This holder fixes a 25 mm guide shaft square to the underside of a trolley's lifting table, and two per trolley make 300 a year. The shaft's axis and the table's underside are the datum: the table has a 25 mm bore 4 mm deep on the axis and four M6 threads on a 51 mm circle, the shaft's end sits 6 mm below the underside, and an M8 countersunk screw comes down from the table side into the shaft before the holder is fitted. Docking brings 100 N sideways at the guide bush, 60 mm below the table; a plate lies 40 mm below the table when it is parked, and other parts begin 42 mm from the axis.

Everything but the four screw holes is round about one axis, so it is turned from 65 mm aluminium bar and then drilled.

The shaft sits in a 25.03 mm pocket, 22 mm deep. The docking force acts 43 mm from the pocket's middle and gives 4.3 N m there, with an edge pressure of about 2 MPa (6M/dL²), which aluminium bears easily. The hub is 28 mm long in all and stays 12 mm above the plate below.

A 24.9 mm spigot, 3 mm long, centres the holder in the table's bore. It also gives depth for the countersink, so the M8 head lies below its face and 4 mm of straight hole remains under the cone.

The flange is 10 mm thick. M6 heads are 10 mm across, so on a 51 mm circle they clear the 38 mm hub by 1.5 mm and stay 2 mm inside the rim.

The model, in build123d:

```python
"""Shaft flange, drawn upside down: z = 0 is the table's underside, and z points down from it."""

from build123d import *

Z = Vector(0, 0, 1)
UP = (Align.CENTER, Align.CENTER, Align.MIN)
DOWN = (Align.CENTER, Align.CENTER, Align.MAX)
CLEAR = {3: 3.4, 4: 4.5, 5: 5.5, 6: 6.6, 8: 9}
SINK = {3: 6.8, 4: 9.6, 5: 11.8, 8: 18.6}
SHAFT_FIT = 25.03
FLANGE_D, FLANGE_T, FLANGE_HUB, FLANGE_L, FLANGE_FLOOR = 65, 10, 38, 28, 6
SPIGOT_D = 24.9
SPIGOT_L = 3
BUSH_HOLES = [(25.5, 0), (0, 25.5), (-25.5, 0), (0, -25.5)]


def at(place, way=Z):
    """A place whose z axis points along way."""
    return Plane(place, z_dir=way).location


def drill(places, way, d, depth):
    with Locations(*[at(p, way) for p in places]):
        Cylinder(d / 2, depth, align=UP, mode=Mode.SUBTRACT)


def countersink(places, way, m, depth):
    drill(places, way, CLEAR[m], depth)
    with Locations(*[at(p, way) for p in places]):
        Cone(SINK[m] / 2, 0, SINK[m] / 2, align=UP, mode=Mode.SUBTRACT)


with BuildPart() as p:
    Cylinder(FLANGE_D / 2, FLANGE_T, align=UP)
    Cylinder(FLANGE_HUB / 2, FLANGE_L, align=UP)
    Cylinder(SPIGOT_D / 2, SPIGOT_L, align=DOWN)
    drill([(0, 0, FLANGE_FLOOR)], Z, SHAFT_FIT, FLANGE_L)
    countersink([(0, 0, -SPIGOT_L)], Z, 8, FLANGE_L)
    drill(BUSH_HOLES, Z, CLEAR[6], FLANGE_T)

result = p.part
```
